A lithium cell must stay put when its stand is carried or turned over. Take the pan axis and the level of the cell's top as datum, in mm. The cell is 18.5 across, weighs 41 g and lies along x with its axis at y 26.2, on a foam pad, squeezed by 0.9 mm, that pushes it up; allow 10 N. Cradles already hold it sideways and endways. Two posts, 5 across, end level with the cell's top at x ±7, y 13.8, each cored for a 2.2 mm tapping screw. A motor can reaches from the other side to y 6 and stands higher than the posts. The cell's sleeve must not be cut, and the cell must come out for service. Make 50,000 a year.

The posts stand on one side of the cell only, so this is a short cantilever. The 10 N acts at the cell's crown, 12.4 mm from the screws, and gives 124 N·mm.

A flat ABS plate of 22 × 19.6 mm does it. At 1.8 mm thick, the section through the two 2.5 mm holes has 17 × 1.8² / 6 = 9.2 mm³, so the stress is 13.5 MPa, a third of ABS's yield strength of about 40 MPa. A steady 10 N would lift it by about 0.3 mm at first, and by 0.5 mm once creep has halved the stiffness of the ABS. But the foam, squeezed by 0.9 mm, pushes less as it follows: the two settle at about 6 N, 8 MPa and 0.3 mm. ABS bears that for years, and the cell weighs only 0.4 N. Steel strip would be thinner, but its edges could cut the sleeve of a live cell.

The plate runs from y 10.6, clear of the motor can, to y 30.2, 4 mm past the crown. Posts and cell top are level, so it needs no step and can be moulded wholly in one mould half. The corners are rounded by 2 mm. Two screws free the cell.

The part in build123d (millimetres):

```python
"""Cell clamp. Presses the cell into its foam pad. Origin: on its underside, on the pan axis."""

import math
from build123d import *

DRAFT = 0.6  # peg's default; this plate's edges and holes, only 1.8 deep, have none
SHORT_SCREW = (2.2, 6.5)
CELL_Y = 26.2
CELL_CLAMP_T, CELL_POSTS = 1.8, ((-7, 13.8), (7, 13.8))


def tan(degrees):
    return math.tan(math.radians(degrees))


def peg(d, z0, z1, mode=Mode.ADD, draft=DRAFT):
    """A round post or cored hole, d across at z0, that narrows toward z1."""
    radii = (d / 2, d / 2 - abs(z1 - z0) * tan(draft))
    with Locations((0, 0, (z0 + z1) / 2)):
        if draft:
            Cone(*(radii if z1 > z0 else radii[::-1]), abs(z1 - z0), mode=mode)
        else:
            Cylinder(d / 2, abs(z1 - z0), mode=mode)


def bore(d, z0, z1):
    peg(d, z0, z1, Mode.SUBTRACT, 0)


def rounded(corners, plane=Plane.XY):
    """A sketch through corners (u, v) or (u, v, radius)."""
    with BuildSketch(plane) as outline:
        turn = sum(a[0] * b[1] - a[1] * b[0] for a, b in zip(corners, [*corners[1:], corners[0]]))
        Polygon(*[c[:2] for c in (corners if turn > 0 else corners[::-1])], align=None)
        for u, v, radius in (c for c in corners if len(c) == 3):
            fillet(outline.vertices().sort_by_distance((u, v, 0))[0], radius)
    return outline.sketch


def oblong(us, vs, plane=Plane.XY, radius=0):
    """A rectangle between two limits each way."""
    return rounded([(u, v, radius) if radius else (u, v) for u, v in ((us[0], vs[0]), (us[1], vs[0]), (us[1], vs[1]), (us[0], vs[1]))], plane)


x, y = CELL_POSTS[1]
with BuildPart() as clamp:
    extrude(oblong((-x - 4, x + 4), (y - 3.2, CELL_Y + 4), radius=2), amount=CELL_CLAMP_T)
    with Locations(*CELL_POSTS):
        bore(SHORT_SCREW[0] + 0.3, 0, CELL_CLAMP_T)

result = clamp.part
```
